The face of an operator panel carries a touch PC, twelve 22 mm operators (ten push-buttons and switches, two blanking plugs) and a stop button. It fills an opening 430 mm wide and 540 high. Behind the opening's upper and lower edges are lips 4 mm thick with screw holes, 150 mm to each side and 263.5 above and below the middle; no screw may show in front. The PC's frame is 372 x 324 mm and its body 326 x 276, with M4 threads 175 to each side and 120 above and below its own middle. Each operator but the plugs has a legend plate 29 mm wide and 2.5 thick, reaching 45 mm up from its centre; all have a 28 mm ring nut behind. They can grip 6 mm at most, legend included, and must not turn. Operators press it all day. 20 panels are made a year.

The hidden fixing asks for a thick plate and the operators for a thin one. The plate is 7.94 mm 6061-T6, 429 x 539 mm, laser-cut and then milled thinner behind the operators.

Four M4 threads enter 6.5 mm from the rear and stop 1.4 mm short of the face. M4 x 8 screws through the lips get 4 mm of them.

A rear pocket of 273 x 105 mm leaves 3.5 mm. With the 2.5 mm legend that makes exactly the 6 mm the operators can grip. The pocket leaves 6 mm around the outermost ring nuts.

The 22.5 mm holes have a 3.2 mm notch that stops the operators from turning. They stand in two rows of six at 32 mm, which leaves 3 mm between legends, with the stop button to the right. The screen's 330 x 280 mm opening is centred 61 mm above the middle, so its frame ends 22 mm above the top legends.

The model, in FreeCAD:

```python
"""Panel front."""

import FreeCAD as App
import Part
from FreeCAD import Vector

Z = Vector(0, 0, 1)
CLEAR = {3: 3.4, 4: 4.5, 5: 5.5, 6: 6.6, 8: 9}  # ISO 273 clearance holes


def grid(xs, ys, zs):
    return [(x, y, z) for x in xs for y in ys for z in zs]


def pair(half, middle=0):
    return (middle - half, middle + half)


def spaced(count, pitch, middle=0):
    return [middle + (k - (count - 1) / 2) * pitch for k in range(count)]


def holes(points, way, d, depth):
    """Holes that enter at the points and run that way. A hole at a thread's major diameter is tapped."""
    return [Part.makeCylinder(d / 2, depth, Vector(*p), way) for p in points]


def span(ends):
    return ends[1] - ends[0]


def rounded_box(xs, ys, height, r):
    """A box on z = 0 with its upright edges rounded."""
    box = Part.makeBox(span(xs), span(ys), height, Vector(xs[0], ys[0], 0))
    return box.makeFillet(r, [e for e in box.Edges if e.BoundBox.ZLength > height / 2])


PANEL = (540, 110, 650)
PANEL_RIM = 55
PANEL_LIP = 13
PANEL_FRONT_T = 7.94
SCREEN_Z = 61
SCREEN_CUT = (330, 280)
SCREEN_SCREWS = grid(pair(175), pair(120), [0])
BUTTON_X, BUTTON_Z, STOP_AT, BUTTON_HOLE = spaced(6, 32, -31), (-168, -233), (122, -199), 22.5
OPERATOR_NOTCH, OPERATOR_T, OPERATOR_FIELD, OPERATOR_FIELD_R = (13, 3.2), 3.5, ((-131, 142), (-253, -148)), 8  # IEC 60947-5-1: the notch, and 6 at most with the legend holder; a pocket thins the plate
PANEL_SCREWS = {"side": pair(200), "cross": pair(150)}
FRONT_SCREWS = grid(PANEL_SCREWS["cross"], pair(PANEL[2] / 2 - PANEL_RIM - PANEL_LIP / 2), [0])

front = rounded_box(
    pair((PANEL[0] - 2 * PANEL_RIM - 1) / 2),
    pair((PANEL[2] - 2 * PANEL_RIM - 1) / 2),
    PANEL_FRONT_T,
    2,
)
front = front.cut(rounded_box(pair(SCREEN_CUT[0] / 2), pair(SCREEN_CUT[1] / 2, SCREEN_Z), PANEL_FRONT_T, 3))

operators = grid(BUTTON_X, BUTTON_Z, [0]) + [(*STOP_AT, 0)]
notch_length, notch_width = OPERATOR_NOTCH
front = front.cut(holes(operators, Z, BUTTON_HOLE, PANEL_FRONT_T))
front = front.cut([
    Part.makeBox(notch_width, notch_length, PANEL_FRONT_T, Vector(x - notch_width / 2, y, z))
    for x, y, z in operators
])

front = front.cut(rounded_box(*OPERATOR_FIELD, PANEL_FRONT_T - OPERATOR_T, OPERATOR_FIELD_R))
front = front.cut(holes([(x, y + SCREEN_Z, 0) for x, y, _ in SCREEN_SCREWS], Z, CLEAR[4], PANEL_FRONT_T))
front = front.cut(holes(FRONT_SCREWS, Z, 4, 6.5))

result = front.removeSplitter()
Part.show(result)
```
